- Free-turning joint between two ABS or acetal pieces of a robot's leg mechanism.
- Datum: the plane midway between the two pieces. Each is 7.8 mm thick, from 0.1 to 7.9 mm on its side.
- Both have a 4.9 mm hole on one axis, with counterbores 6.2 mm across and 0.8 mm deep in both faces.
- Motion: 40° swings or full turns, up to 70 rpm, dry.
- Design load: 22 N across the joint when a foot is held.
- Children push the pieces together and pull them apart by hand, without tools. Nothing may stand out of the outer faces.
- Needed: 24 per robot, 720,000 a year.

The pin has to turn dry, spring at every fitting and be made by the hundred thousand, which points to moulded acetal. It is 4.8 mm across, with 0.1 mm of play and no friction ribs.

A collar, 6.0 mm across and 1.4 mm thick, sits in the two facing counterbores and keeps the pin central. Each end stops 7.85 mm from the middle, just inside the outer face. It carries a 5.5 mm lip that rests in the outer counterbore and is ramped both ways, so it lets go again.

A 3.0 mm bore and a slit, 1.6 mm wide and 6.4 mm deep, let each end close. Beside the slit 8 mm² remain, so 22 N gives about 3 MPa of shear.

The gate is on a flat, 0.4 mm deep in the collar's edge. Its scar therefore cannot rub in the counterbore.

The model, in CadQuery:

```python
"""Pivot pin."""

import math
import cadquery as cq

PITCH = 8
PLAY = 0.1  # each piece stays this far inside its grid cell
DRAFT = 0.6
SLOPE = math.tan(math.radians(DRAFT))
PIN_D, PIN_BORE, COLLAR_D, COLLAR_H = 4.8, 3.0, 6.0, 1.4  # the system's pin
LIP_D = 5.5
LIP_H = 0.8
SLIT_W = 1.6
SLIT_L = 6.4
GATE_FLAT = 2.6  # from the axis: a flat on a pivot pin's collar keeps the gate's scar clear of the counterbores


def turned(*profile):
    """A solid of revolution about Z from (radius, z) points."""
    return cq.Workplane("XZ").polyline(profile).close().revolve(360, (0, 0, 0), (0, 1, 0))


def pin_bore(layers):
    """The bore of a pin's end, from the collar's middle up."""
    length = layers * PITCH
    return turned((0, 0), (PIN_BORE / 2, 0), (PIN_BORE / 2 + SLOPE * length, length), (0, length))


def pin_end(layers):
    """Half the collar on z = 0, and an end that passes so many beams and is slit only inside the last. Its lip is ramped both ways, so that it lets go again."""
    r, tip, ramp = PIN_D / 2, layers * PITCH - 1.5 * PLAY, (LIP_D - PIN_D) / 2
    lip = tip - LIP_H
    end = turned((0, 0), (COLLAR_D / 2, 0), (COLLAR_D / 2, COLLAR_H / 2), (r, COLLAR_H / 2),
                 (r, lip), (LIP_D / 2, lip + ramp), (LIP_D / 2, lip + ramp + 0.05), (r, tip), (0, tip))
    slit = (
        cq.Workplane("XZ")
        .center(0, tip)
        .slot2D(2 * SLIT_L, SLIT_W, 90)
        .extrude(PIN_D, both=True)
    )
    around_lip = (  # the lip is oval, and round when squeezed
        cq.Workplane("XY")
        .workplane(offset=lip - LIP_H)
        .circle(COLLAR_D)
        .slot2D(LIP_D + 0.02, PIN_D + 0.02)
        .extrude(tip)
    )
    return end.cut(pin_bore(layers)).cut(slit).cut(around_lip)


def pin(layers):
    return pin_end(layers).union(pin_end(1).mirror("XY"))


gate = (
    cq.Workplane("XY")
    .box(COLLAR_D, COLLAR_D, 2 * COLLAR_H, centered=(False, True, True))
    .translate((GATE_FLAT, 0, 0))
)

result = pin(1).cut(gate)
```
